Design the bayonet ring that holds a hand-turned microwave plug over a cavity. Datum: the waveguide's top plate, z = 0, and the plug's axis.

The plug's body is 84 mm. Its three lugs reach a radius of 48 mm, are 16 mm wide and lie at z = 4.3 to 10.3. They drop in 30° short of their locked places at 30°, 150° and 270°. A separate cover at z = 10.5 holds them down.

A contact spring, 83 mm bore with a 2.2 mm coil, lies on the top plate round the plug and must be squeezed by 0.4 mm.

At each locked lug a switch stands at z = 4: radius 49.9 to 60.1, tangentially -12.4 to 7.4 mm, 6.4 high, leads outward. Its lever lies against the lug at radius 48, and springs in to radius 42.4 when the lug leaves. Its M2 screws are at radius 57.2, tangentially -7.25 and 2.25.

Six M4 screws at radius 63, every 60° from 0°, pass down into the plate. The housing above opens to 146 mm. No clamp load; 200 a year.

The ring guides the lugs, seats the contact spring and carries the switches, all in 10.5 mm of height. It has pockets at several depths, so I mill it from 6061 plate. It stays bare, because it is part of the shield.

The bore is 84.4 mm, 0.2 mm clear of the plug all round. From below, an 87.6 mm recess, 2.4 mm deep, takes the spring. Between its wall and the plug 1.8 mm remains for the 2.2 mm coil, which gives the 0.4 mm squeeze.

From z = 4 upward the lugs' sweep is cut out with 0.2 mm of play. The ends of this cut are the stops for the 30° turn. Three pockets at the locked places run from the bore out through the rim, so the switches drop in from above, their levers reach the lugs and their leads leave sideways. The 4 mm floor left under them takes the M2 threads. An outside of 136 mm leaves 5 mm to the housing and 2.75 mm outside the M4 holes.

The model, in build123d:

```python
"""Lock ring. Its underside, the brief's z = 0, lies at z = 183.5 here (CAVITY_TOP)."""

import math
from build123d import *

SKIN = 1.5
CAVITY_R = 39
CAVITY_Z = 96
GUIDE_H = 86
CAVITY_TOP = CAVITY_Z + GUIDE_H + SKIN
LOCK_SCREWS = (63, 6)  # radius, count
LOCK_R = 68
LOCK_H = 10.5
LUG_ANGLES, LUG_R, LUG_W, LUG_TWIST = (30, 150, 270), 48, 16, 30
INTERLOCK_R, INTERLOCK_Z = 57.2, CAVITY_TOP + 4  # a locked lug presses its lever 1.3 past the switching point
INTERLOCK_HOLES = [(INTERLOCK_R, y) for y in (-7.25, 2.25)]
ATTENUATOR_D = 84
ATTENUATOR_TOP = 201
CONTACT_GROOVE = (87.6, 2.4)
CLEAR = {1.6: 1.8, 2: 2.4, 2.5: 2.9, 3: 3.4, 4: 4.5, 5: 5.5, 6: 6.6}
UP = (0, 0, 1)
AFT = (1, 0, 0)
FAR = (0, 1, 0)
ON_END = (Align.CENTER, Align.CENTER, Align.MIN)
CUT = Mode.SUBTRACT


def slope(degrees):
    return math.tan(math.radians(degrees))


def polar(r, degrees):
    return r * math.cos(math.radians(degrees)), r * math.sin(math.radians(degrees))


def at_z(z, points):
    return [(x, y, z) for x, y in points]


def facing(point, way, across=None):
    """A place whose z axis points the given way."""
    return Plane(point, across or (FAR if way[0] else AFT), way).location


def block(x, y, z, mode=Mode.ADD):
    with Locations((min(x), min(y), min(z))):
        Box(abs(x[1] - x[0]), abs(y[1] - y[0]), abs(z[1] - z[0]), align=Align.MIN, mode=mode)


def pegs(points, way, d, length, mode=Mode.ADD, draft=0):
    with Locations(*[facing(p, way) for p in points]):
        if draft:
            Cone(d / 2, d / 2 - length * slope(draft), length, align=ON_END, mode=mode)
        else:
            Cylinder(d / 2, length, align=ON_END, mode=mode)


def holes(points, way, d, depth):
    pegs(points, way, d, depth, CUT)


def pull(sketch, way, length, mode=Mode.ADD):
    extrude(sketch, amount=length, dir=way, mode=mode)


def turned_by(degrees, points):
    return [tuple(Vector(p).rotate(Axis.Z, degrees))[:2] for p in points]


def lock_screws():
    return [polar(LOCK_SCREWS[0], 360 * k / LOCK_SCREWS[1]) for k in range(LOCK_SCREWS[1])]


def lug_room(play, start, end):
    """The attenuator's body and the room that its lugs sweep between two angles from their locked place."""
    with BuildSketch() as face:
        for angle in LUG_ANGLES:
            Polygon(*turned_by(angle + start, [(30, -LUG_W / 2), (70, -LUG_W / 2)]), *turned_by(angle + end, [(70, LUG_W / 2), (30, LUG_W / 2)]), align=None)
        Circle(LUG_R + play, mode=Mode.INTERSECT)
        Circle(ATTENUATOR_D / 2 + play)
        for radius, corner in ((LUG_R, 2.2), (ATTENUATOR_D / 2, 3.2)):
            with_a_side = [v for edge in face.edges().filter_by(GeomType.LINE) for v in edge.vertices()]
            fillet([v for v in with_a_side if abs(math.hypot(v.X, v.Y) - radius - play) < 0.01], corner)
    return face.sketch


def interlock_screws():
    return [p for angle in LUG_ANGLES for p in turned_by(angle, INTERLOCK_HOLES)]


with BuildPart() as ring:
    pegs([(0, 0, CAVITY_TOP)], UP, 2 * LOCK_R, LOCK_H)
    holes([(0, 0, CAVITY_TOP)], UP, ATTENUATOR_D + 0.4, LOCK_H)
    holes([(0, 0, CAVITY_TOP)], UP, *CONTACT_GROOVE)
    pull(Pos(0, 0, INTERLOCK_Z) * lug_room(0.2, -LUG_TWIST - 0.1, 0.1), UP, LOCK_H, CUT)
    with PolarLocations(0, len(LUG_ANGLES), LUG_ANGLES[0]):
        block((CAVITY_R - 4, LOCK_R + 1), (-12.7, 7.7), (INTERLOCK_Z, ATTENUATOR_TOP), CUT)
    holes(at_z(CAVITY_TOP, lock_screws()), UP, CLEAR[4], LOCK_H)
    holes(at_z(CAVITY_TOP, interlock_screws()), UP, 2, LOCK_H)

result = ring.part
```
